Design the propeller for the two rotors of a small quadcopter that turn clockwise seen from above. Heights are from the top of the motor can, in mm.

The motor has a neck 2.4 in diameter and 0.9 high. A plain round shaft, 1.0 in diameter, stands 5.2 out of the neck. The user must be able to pull the propeller off and press on a new one by hand.

Each rotor lifts 0.15 N in a hover and should give 0.2 N at 25,000 rpm for no more than 1 mNm. It reaches 28,000 rpm on a full battery, and the motor can jerk with 3 mNm. The craft's shoulder comes under the blades at a height of 1.9, and from a height of 4 up, the crown's front ridge comes within 27.5 of the axis. The next rotor is 65 away.

It is used from 0 to 40 °C, in dry or damp air. We need 30,000 a year.

The crown at 27.5 mm limits the radius, so I take 26.5 and keep about 1 mm at the tips. The blades sit about 3 mm up a 7.2 mm hub to clear the shoulder.

PA6 bends in a knock where a stiffer plastic may snap, and it moulds between two halves. Its drawback is that it softens and swells when damp. A round bore could lose its grip, so the bore is a rounded triangle whose three flats touch a 0.95 circle and so bite on the 1.0 shaft. It is blind and 4.9 deep, so the hub stops on the shaft's end, 0.3 above the neck. A 3 mNm jerk asks 3 / 0.5 = 6 N of friction there.

Each blade is widest, 7.2, at 14.5 radius. Its pitch falls from 32° at the root to 11.5° at the tip, as the speed rises. At 28,000 rpm a blade of about 0.12 g pulls some 14 N on 2.4 mm² at the hub, or 6 MPa. Lift and torque are to be tested.

The model, in CadQuery:

```python
"""Clockwise propeller. z = 0 is the hub's underside, 1.2 above the top of the motor can; CAN_TOP and PROP_Z are heights above the ground the craft stands on."""

import math
import cadquery as cq

CAN_TOP = 37.6
NECK_H = 0.9
SHAFT_D = 1
SHAFT_OUT = 5.2
PROP_Z, PROP_R, HUB_D, HUB_H, BLADE_Z = 38.8, 26.5, 3.4, 7.2, 3.3
PROP_GRIP, BORE_CORNER_R = SHAFT_D - 0.05, 0.42  # the bore is a rounded triangle, whose three flats still bite when the nylon is damp and warm
BORE_DEPTH = CAN_TOP + NECK_H + SHAFT_OUT - PROP_Z  # blind: the hub stops on the shaft's end, clear of the motor's neck
DIMPLE_D, DIMPLE_DEPTH = 0.6, 0.8
BLADE_LAND, BLADE_RISE = 0.45, 0.7
BLADE = ((1, 2.4, 32, 1.1), (4, 4.4, 32, 1), (7.5, 6, 30, 0.95), (11, 6.9, 25, 0.9), (14.5, 7.2, 20, 0.85), (18, 7, 16.5, 0.8),
         (21, 6.3, 14, 0.75), (23.5, 5, 12.5, 0.7), (25.2, 3.5, 12, 0.65), (26.1, 2.1, 11.5, 0.6), (PROP_R, 0.8, 11.5, 0.55))  # radius, width, pitch angle, thickness


def blade_line(station, y, turn):
    """Height of a blade's flat underside, y across it; turn is +1 anticlockwise and -1 clockwise, seen from above."""
    return BLADE_Z - 0.4 + BLADE_RISE * (station[0] / PROP_R) ** 2 + turn * y * math.tan(math.radians(station[2]))


def propeller(turn):
    sections = []
    for station in BLADE:
        r, width, _, thickness = station
        lead, trail = [(y, blade_line(station, y, turn)) for y in (turn * width / 2, -turn * width / 2)]
        crest = (turn * width / 8, blade_line(station, turn * width / 8, turn) + thickness)
        edges = [(y, z + BLADE_LAND) for y, z in (lead, trail)]
        section = (
            cq.Workplane("YZ", origin=(r, 0, 0))
            .polyline([edges[0], lead, trail, edges[1]])
            .spline([edges[1], crest, edges[0]])
            .close()
        )
        sections.append(section.val())
    blade = cq.Workplane(obj=cq.Solid.makeLoft(sections))

    r, grip, dimple = HUB_D / 2, PROP_GRIP / 2, DIMPLE_D / 2
    hub = (
        cq.Workplane("XZ")
        .polyline([(dimple + 0.3, HUB_H), (dimple + 0.05, HUB_H), (dimple, HUB_H - DIMPLE_DEPTH), (0, HUB_H - DIMPLE_DEPTH), (0, 0.5), (grip - 0.05, 0.5),
                   (grip + 0.25, 0), (r - 0.08, 0), (r, BLADE_Z - 1.2), (r, BLADE_Z + 1.2), (r - 0.04, HUB_H - 1.8)])
        .threePointArc((r - 0.36, HUB_H - 0.7), (dimple + 0.3, HUB_H))
        .close()
        .revolve(360, (0, 0, 0), (0, 1, 0))
    )
    bore = cq.Workplane("XY").polygon(3, 4 * grip).extrude(BORE_DEPTH).edges("|Z").fillet(BORE_CORNER_R)
    return hub.union(blade).union(blade.rotate((0, 0, 0), (0, 0, 1), 180)).cut(bore)


result = propeller(-1)
```
